Both pipe ports of our pump need closing between final test and installation, to keep dirt out and protect the threads. The same cap serves both; one port faces sideways and the other up.

Each port is an ISO 228 G4 female thread, 113 mm at its roots and bored to 110.2 mm at its crests, with 32 mm of thread behind a flat face 137 mm across. The cap must stay in during transport and handling, and the fitter pulls it out by hand, once. It sees no water pressure, only rain and warehouse temperatures. It must not damage the thread. With two on each pump, we need 10,000 a year.

The cap has to hold by itself and come out without a tool, so it is a plain tapered plug that wedges in the crests of the thread. There is no thread to mould or unscrew.

Just under the rim it is 112 mm across, 1.8 mm more than the bore. At its inner end it is 109.8 mm, so it enters freely for 4 mm and tightens over the other 18 mm of its depth. A 2.5 mm radius on the inner corner helps it in.

I chose LDPE because it is soft: it yields to the crests and can't harm iron. The squeeze is 1.8 / 112 = 1.6%, and a cold warehouse or lorry sets it: across this bore LDPE shrinks about 0.02 mm per kelvin more than iron. With a squeeze of 0.6 mm, a cap fitted at 20 °C is loose at about -10 °C, and sooner once the plastic has relaxed. 1.8 mm lasts for 90 K of cooling, and with half of it relaxed still for 45 K, down to -25 °C.

The shape is an open cup with 2 mm walls throughout, which injection moulds in a simple two-part tool. Its rim is 119 mm across, so it covers the thread's mouth by 3 mm all round and stops the cap from going in too far. A plain round rim gives the fitter nothing to pull: it lies flat on the port's face, which reaches 9 mm beyond it all round, and the cup is smooth inside. So the rim has a flat tab, 2 mm thick and 20 mm wide, that reaches 15 mm past the edge of the face, where fingers get behind it.

With LDPE at 200 N/mm2 the cap presses on the crests with about 600 N in all, which at a friction of 0.25 gives 150 N of grip. The taper, 1.1 mm in 22 mm, pushes outward with 30 N of its own, so about 120 N holds the cap in. The tab lifts one side first, which takes about half of that, 60 N: a firm pull by hand, and a lighter one once the plastic has relaxed.

The model, in OpenSCAD:

```openscad
// Port cap. A tapered plug that wedges in the thread's crests, 1.8 tight at its rim, with a tab to pull it out by.

$fn = 240;

CAP_RIM_R = 59.5;
CAP_R = 56;
CAP_DEPTH = 22;
CAP_WALL = 2;
TAB_R = 83.5;  // 15 past the edge of the port's face
TAB_W = 20;

ARC_STEPS = 16;

function xy(c) = [c[0], c[1]];
function unit(v) = v / norm(v);

// The arc of radius r that rounds corner p between its neighbours a and b.
function arc(a, p, b, r) =
    let (
        u = unit(a - p),
        v = unit(b - p),
        half = acos(u * v) / 2,
        centre = p + unit(u + v) * r / sin(half),
        from = p + u * r / tan(half) - centre,
        start = atan2(from[1], from[0]),
        sweep = sign(cross(-u, v)) * (180 - 2 * half)
    )
    [for (i = [0 : ARC_STEPS])
        let (t = start + sweep * i / ARC_STEPS)
        centre + r * [cos(t), sin(t)]];

// A polygon's points; a third number rounds that corner.
function outline(corners) =
    let (n = len(corners))
    [for (i = [0 : n - 1])
        let (c = corners[i])
        each len(c) == 3
            ? arc(xy(corners[(i + n - 1) % n]), xy(c), xy(corners[(i + 1) % n]), c[2])
            : [c]];

// The solid of an outline of (radius, z) about z.
module revolved(corners) {
    rotate_extrude()
        polygon(outline(corners));
}

r = CAP_R;
w = CAP_WALL;
taper = 1.1;

// The pull tab, level with the rim and rooted in it.
linear_extrude(w)
    polygon(outline([
        [CAP_RIM_R - w, -TAB_W / 2],
        [TAB_R, -TAB_W / 2, 5],
        [TAB_R, TAB_W / 2, 5],
        [CAP_RIM_R - w, TAB_W / 2]
    ]));

revolved([
    [r, 0],
    [CAP_RIM_R, 0],
    [CAP_RIM_R - 0.1, w],
    [r - w, w, 0.8],
    [r - w - taper, w - CAP_DEPTH, 1],
    [0, w - CAP_DEPTH],
    [0, -CAP_DEPTH],
    [r - taper, -CAP_DEPTH, 2.5]
]);
```
